This is the body of a bench rack that holds 16 sample tubes beside magnets. Datum: centre of the plane where the tube tips stand; x lengthwise, z up.

- Tubes: upright at x = ±10, ±30, ±50, ±70 and y = ±11.2. Each is 7.9 mm across and 30 to 31.5 mm long, with a 10 mm rim 1 mm thick. They drop in freely, stand on their tips and, at nominal sizes, stay within 0.6 mm of their magnets.
- Magnets, one per tube: 10 (x) x 15 (z) x 5 mm, edges R0.5, z = 4 to 19, outer face at y = ±7.0. Opposite magnets attract.
- Four 10 mm stick-on feet underneath, at x = ±67.5, y = ±18.5.
- Liquid visible from the side up to z = 23.
- 70 N down on any tube.
- Must not divert the field; wiped with ethanol.
- At most 190 x 60 x 37 mm and 300 g.
- 500 a year.

Tubes on both sides of a central row of magnets suggest an I-section: base, spine and top plate in one piece. Aluminium 6061-T6 lets the field through and comes to about 242 g. At 500 a year I mill it from bar rather than pay for an extrusion die.

The 24.5 mm channels show the liquid. The top plate ends at z = 28, so a 30 mm tube stands on its tip with 1 mm under its rim. Holes are 8.1 mm with a 0.5 mm lead-in. They lean 2 degrees, running down toward the spine, which limits the gap to about 0.5 mm; upright holes would allow about 0.7 mm.

Pockets 2.6 mm deep in the 9 mm spine leave 0.1 mm of glue behind each magnet and a 3.8 mm web. Their R1.6 corners suit a 3 mm cutter and keep the magnet nearly centred. The base is 5 mm thick: even with the whole 70 N on one foot, 14 mm from the spine, a 10 mm strip sees about 24 MPa. Its 50 mm width seats the feet outside the tube rows.

The model, in build123d:

```python
"""Frame. Here z = 0 is its underside, 5 mm below the plane where the tube tips stand."""

from math import radians, tan
from build123d import *

LENGTH, HEIGHT = 170, 33
BASE_W, BASE_T, BASE_R = 50, 5, 12
TOP_W, TOP_T, TOP_R = 34, 3.5, 5
SPINE_T, ROOT_R = 9, 0.5
EDGE = 0.3                                          # chamfer on the outside edges
PER_ROW, PITCH, ROW_Y = 8, 20, 11.2
HOLE_D, LEAD_IN = 8.1, 0.5
HOLE_LEAN = 2
GUIDE_Z = HEIGHT - (TOP_T + LEAD_IN) / 2            # middle of a hole's wall, where its axis crosses the tube's
MOUTH_Y = ROW_Y + (TOP_T - LEAD_IN) / 2 * tan(radians(HOLE_LEAN))
PLACE_X = [(i - (PER_ROW - 1) / 2) * PITCH for i in range(PER_ROW)]
HOLES = [Location((x, side * ROW_Y, GUIDE_Z), (-side * HOLE_LEAN, 0, 0)) for side in (-1, 1) for x in PLACE_X]
MAGNET_W = 10
MAGNET_H = 15
MAGNET_PROUD = 2.5
MAGNET_Z = 16.5                                     # centre, above the frame's underside
MAGNET_T = 5                                        # half of it lies in the spine
GLUE_BED = 0.1                                      # under a magnet, kept by spacer grains in the epoxy
GLUE_GAP = 0.4                                      # round a magnet, filled with epoxy flush with the spine
POCKET_R = 1.6                                      # these corners centre the magnet
POCKET_W, POCKET_H = MAGNET_W + 2 * GLUE_GAP, MAGNET_H + 2 * GLUE_GAP
POCKET_DEPTH = MAGNET_T - MAGNET_PROUD + GLUE_BED

with BuildPart() as frame:
    with BuildSketch():
        RectangleRounded(LENGTH, BASE_W, BASE_R)
    extrude(amount=BASE_T)
    with BuildSketch(Plane.XY.offset(HEIGHT)):
        RectangleRounded(LENGTH, TOP_W, TOP_R)
    extrude(amount=-TOP_T)
    with BuildSketch():
        Rectangle(LENGTH, SPINE_T)
    extrude(amount=HEIGHT)
    fillet(frame.edges().filter_by(Axis.X).filter_by_position(Axis.Y, -SPINE_T / 2, SPINE_T / 2), ROOT_R)
    chamfer(frame.edges().filter_by(Axis.Y), EDGE)      # runs on round both plates and the spine
    with Locations(HOLES):
        Cylinder(HOLE_D / 2, 2 * TOP_T, mode=Mode.SUBTRACT)
    with Locations((0, 0, HEIGHT)), GridLocations(PITCH, 2 * MOUTH_Y, PER_ROW, 2):
        CounterSinkHole(HOLE_D / 2 - LEAD_IN, HOLE_D / 2 + LEAD_IN, TOP_T, 90)
    for side in (1, -1):
        with BuildSketch(Plane.XZ.offset(side * SPINE_T / 2)):
            with Locations([(x, MAGNET_Z) for x in PLACE_X]):
                RectangleRounded(POCKET_W, POCKET_H, POCKET_R)
        extrude(amount=-side * POCKET_DEPTH, mode=Mode.SUBTRACT)

result = frame.part
```
